- Drives a machine slide through a rack: 60 N m peak, 3.33 kN along the rack, both ways.
- Datum: the driven end of the shaft.
- Coupling hub: bore 20, from 0 to 30, with a keyway for a 6 mm key. It rests on a 2 mm ring at 30 to 32.
- Bearing 20 x 47 x 14 at 33.2 to 47.2; the ring is held off it by 1.2.
- Lip seal 30 x 42 x 7 at 47.2 to 54.2.
- Rack: module 2, straight teeth, 30 wide, centred at 83, pitch line 18 from the axis.
- Lip seal 22 x 35 x 6 at 105.5 to 111.5.
- Bearing 15 x 35 x 11 at 113.5 to 124.5, with a 0.5 shim beyond; a cap closes the bore at 128.
- For replacement it leaves toward the driven end, through a 42 mm bore.
- Coolant and chips reach the teeth. 400 a year.

A pitch radius of 18 mm at module 2 gives 18 teeth, with a root circle of 31 mm. Bored for a 20 mm shaft and key, the pinion would keep 2.7 mm under the teeth, so shaft and teeth are one piece of 16MnCr5. It is turned, hobbed and case-hardened, and the journals and seal tracks are ground.

The diameters step down from the teeth both ways: 30 and 20 mm toward the coupling, 22 and 15 mm toward the free end. The 30 mm track lies under the tooth roots, so the hob clears it. The tips at 40 mm pass the 42 mm bore when the shaft is drawn out.

Each seal track is a step of its own, so no bearing is pressed across it, and a 25 degree lead-in spares the lip. A circlip groove at each end holds the bearings. The keyway is 25 mm long and closed. There the peak torque makes about 42 MPa of torsion, which leaves ample reserve.

The part in FreeCAD (millimetres):

```python
"""Rack pinion."""

import math

import FreeCAD as App
import Part
from FreeCAD import Vector

EDGE = 0.5  # lead-in on every seat, spigot and shaft step
SEAT_OVER = 0.01  # k5 to m5 under a bearing or a coupling hub
RELIEF_W, RELIEF_DEPTH = 2, 0.2  # run-out for the grinding wheel
CENTRE_D = 3.5  # mouth of a shaft's centre hole
B6202 = dict(d=15, outside=35, width=11)
B6204 = dict(d=20, outside=47, width=14)
# DIN 471 and DIN 472
CLIP_15 = dict(groove=14.3, slot=1.1, t=1, lug=3.6, back=2.2, hole=1.7, gap=3.3)
CLIP_20 = dict(groove=19, slot=1.3, t=1.2, lug=4, back=2.6, hole=2, gap=3.6)
PINION_KEY = dict(width=6, length=25, in_shaft=3.5, in_hub=2.8)  # DIN 6885 A
# DIN 3760; each track is a step of its own, over which no bearing is pressed
PINION_SEAL = dict(d=30, outside=42, width=7, nose=27.3)
END_SEAL = dict(d=22, outside=35, width=6, nose=19.6)
LEAD_IN_ANGLE = 25  # from a track's nose up to its diameter
SHIM_T = 0.5
RACK_PINION = dict(module=2, teeth=18, shift=0, width=30, case=0.45)  # mates with a DIN 867 rack, module 2
PRESSURE_ANGLE = 20
BACKLASH = 0.05
COVER_T = 12.5
BODY_L, CASE_NECK_L, FLANGE_T = 63.5, 29, 11
SPIGOT_L = 3
X_CASE = COVER_T  # X_ names are stations along the whole drive; this shaft's driven end is at X_RACK_PINION
X_FLANGE = X_CASE + BODY_L + CASE_NECK_L
X_BLOCK = X_FLANGE + FLANGE_T
PLATE_T = 15
X_PLATE = 30
X_PLATE_SEAT = X_PLATE + PLATE_T
X_OUTPUT_WHEEL = 47
X_SPIGOT = X_BLOCK + SPIGOT_L
X_SHAFT_END = X_SPIGOT + 3  # the shoulder on the driving shaft, on which the coupling's other hub stops
BLOCK_L = 115
SLOT_W = 44
COUPLING_HUB_L = 30
COUPLING_GAP = 18
SPACER_L = X_OUTPUT_WHEEL - X_PLATE_SEAT
X_RACK_PINION = X_SHAFT_END + COUPLING_HUB_L + COUPLING_GAP
X_FAR_HUB = X_RACK_PINION + COUPLING_HUB_L
X_PINION_BEARING, X_END_BEARING = X_FAR_HUB + SPACER_L + CLIP_20["t"], X_BLOCK + 167.5
X_PINION_SEAL = X_PINION_BEARING + B6204["width"]
X_END_CLIP = X_END_BEARING + B6202["width"] + SHIM_T
X_RACK_TEETH = X_BLOCK + BLOCK_L + (SLOT_W - RACK_PINION["width"]) / 2

ORIGIN = Vector(0, 0, 0)
AXIS = Vector(0, 0, 1)


def steps_from(station, *steps):
    """Steps of (diameter, station where it ends), measured from a piece's own origin."""
    return [(d, round(end - station, 3)) for d, end in steps]


def pitch_d(gear):
    return gear["module"] * gear["teeth"]


def tip_d(gear):
    return round(pitch_d(gear) + 2 * gear["module"] * (1 + gear["shift"]), 2)


def relief(d, z):
    return (d - 2 * RELIEF_DEPTH, z, RELIEF_W)


def snug_groove(clip, z):
    """The groove of a circlip that rests on a shim at z: its loaded flank leaves no play."""
    return (clip["groove"], z + clip["t"] - clip["slot"], clip["slot"])


RACK_STEPS = steps_from(
    X_RACK_PINION,
    (B6204["d"] + SEAT_OVER, X_PINION_SEAL),
    (PINION_SEAL["d"], X_RACK_TEETH),
    (tip_d(RACK_PINION), X_RACK_TEETH + RACK_PINION["width"]),
    (END_SEAL["d"], X_END_BEARING),
    (B6202["d"] + SEAT_OVER, X_END_CLIP + CLIP_15["t"] + 1.5))
RACK_GROOVES = [
    (CLIP_20["groove"], X_PINION_BEARING - CLIP_20["slot"] - X_RACK_PINION, CLIP_20["slot"]),
    relief(B6204["d"], RACK_STEPS[0][1] - RELIEF_W),
    relief(PINION_SEAL["d"], RACK_STEPS[1][1] - RELIEF_W),
    relief(END_SEAL["d"], RACK_STEPS[2][1]),
    relief(B6202["d"], RACK_STEPS[3][1]),
    snug_groove(CLIP_15, X_END_CLIP - X_RACK_PINION)]
X_PINION_KEY = X_RACK_PINION + COUPLING_HUB_L / 2
RACK_NOSES = [(PINION_SEAL, RACK_STEPS[0][1]), (END_SEAL, RACK_STEPS[3][1])]


def contour(start, steps):
    """Points (radius, z) along a turned outside, with its outer corners chamfered."""
    radii = [-math.inf, *(d / 2 for d, _ in steps), -math.inf]
    points = []
    for before, r, after, (_, end) in zip(radii, radii[1:], radii[2:], steps):
        first, last = (min(EDGE, max(r - other, 0)) for other in (before, after))
        points += [(r - first, start), (r, start + first), (r, end - last), (r - last, end)]
        start = end
    return [p for p, q in zip(points, [None, *points]) if q is None or math.dist(p, q) > 1e-6]


def shaft_contour(steps, noses):
    """A shaft's contour; at each nose (seal, end of its track) the chamfer is that seal's shallow lead-in."""
    points = contour(0, steps)
    for seal, end in noses:
        r, nose_r = seal["d"] / 2, seal["nose"] / 2
        length = round((r - nose_r) / math.tan(math.radians(LEAD_IN_ANGLE)), 1)
        moved = [((r - EDGE, end), (nose_r, end))]
        moved += [((r, end + way * EDGE), (r, end + way * length)) for way in (-1, 1)]
        points = [next((to for at, to in moved if math.dist(at, p) < 1e-6), p) for p in points]
    return points


def turned(points):
    """The solid that a closed half section of points (radius, z) sweeps about the Z axis."""
    corners = [Vector(r, 0, z) for r, z in points]
    return Part.Face(Part.makePolygon(corners + corners[:1])).revolve(ORIGIN, AXIS, 360)


def groove_ring(groove, to_d):
    """A groove (root diameter, start, width) that is open toward the diameter to_d."""
    root, start, width = groove
    return turned([(root / 2, start), (to_d / 2, start), (to_d / 2, start + width), (root / 2, start + width)])


def centre_holes(length):
    """The 60 degree centres between which a shaft is ground."""
    depth = CENTRE_D / 2 / math.tan(math.radians(30))
    return [Part.makeCone(CENTRE_D / 2, 0, depth, ORIGIN, AXIS),
            Part.makeCone(CENTRE_D / 2, 0, depth, Vector(0, 0, length), -AXIS)]


def keyway(key, d, z):
    """The floor of a closed keyway on the +X side of a shaft."""
    x = d / 2 - key["in_shaft"]
    half_w, half_l = key["width"] / 2, key["length"] / 2
    straight = half_l - half_w
    a, b = Vector(x, -half_w, z - straight), Vector(x, -half_w, z + straight)
    c, e = Vector(x, half_w, z + straight), Vector(x, half_w, z - straight)
    return Part.Face(Part.Wire([
        Part.LineSegment(a, b).toShape(),
        Part.Arc(b, Vector(x, 0, z + half_l), c).toShape(),
        Part.LineSegment(c, e).toShape(),
        Part.Arc(e, Vector(x, 0, z - half_l), a).toShape()]))


def tooth_gaps(gear, start):
    """The involute gaps of a spur gear whose first tooth points along +X."""
    m, pitch_r = gear["module"], pitch_d(gear) / 2
    pressure = math.radians(PRESSURE_ANGLE)
    base, root = pitch_r * math.cos(pressure), pitch_r - m * (1.25 - gear["shift"])
    top, round_r = tip_d(gear) / 2 + 0.1 * m, 0.3 * m
    half_gap = (math.pi / 2 - 2 * gear["shift"] * math.tan(pressure)) / gear["teeth"] + BACKLASH / (2 * pitch_r)
    run_out = 0.2  # the gap starts and ends clear of the faces
    z = start - run_out

    def flank(r, side):
        angle = math.acos(min(base / r, 1))
        half = half_gap + math.tan(angle) - angle - math.tan(pressure) + pressure
        half -= (round_r - math.sqrt(round_r**2 - max(root + round_r - r, 0) ** 2 + 1e-12)) / r
        return Vector(r * math.cos(half), side * r * math.sin(half), z)

    radii = [root, root + 0.1 * m, *(root + round_r + (top - root - round_r) * k / 6 for k in range(7))]
    flanks = []
    for side in (-1, 1):
        curve = Part.BSplineCurve()
        curve.interpolate([flank(r, side) for r in radii])
        flanks.append(curve.toShape())
    root_arc = Part.Arc(flank(root, -1), Vector(root, 0, z), flank(root, 1)).toShape()
    top_arc = Part.Arc(flank(top, -1), Vector(top, 0, z), flank(top, 1)).toShape()
    gap = Part.Face(Part.Wire([flanks[0], top_arc, flanks[1], root_arc]))
    cutter = gap.extrude(Vector(0, 0, gear["width"] + 2 * run_out))
    return [cutter.rotated(ORIGIN, AXIS, (k + 0.5) * 360 / gear["teeth"]) for k in range(gear["teeth"])]


shaft_l = RACK_STEPS[-1][1]
pinion = turned([(0, 0), *shaft_contour(RACK_STEPS, RACK_NOSES), (0, shaft_l)])
pinion = pinion.cut([groove_ring(groove, 40) for groove in RACK_GROOVES]).removeSplitter()
pinion = pinion.cut(centre_holes(shaft_l))
key_floor = keyway(PINION_KEY, B6204["d"], X_PINION_KEY - X_RACK_PINION)
pinion = pinion.cut(key_floor.extrude(Vector(PINION_KEY["width"], 0, 0)))
pinion = pinion.cut(tooth_gaps(RACK_PINION, X_RACK_TEETH - X_RACK_PINION))

result = pinion.removeSplitter()
Part.show(result)
```
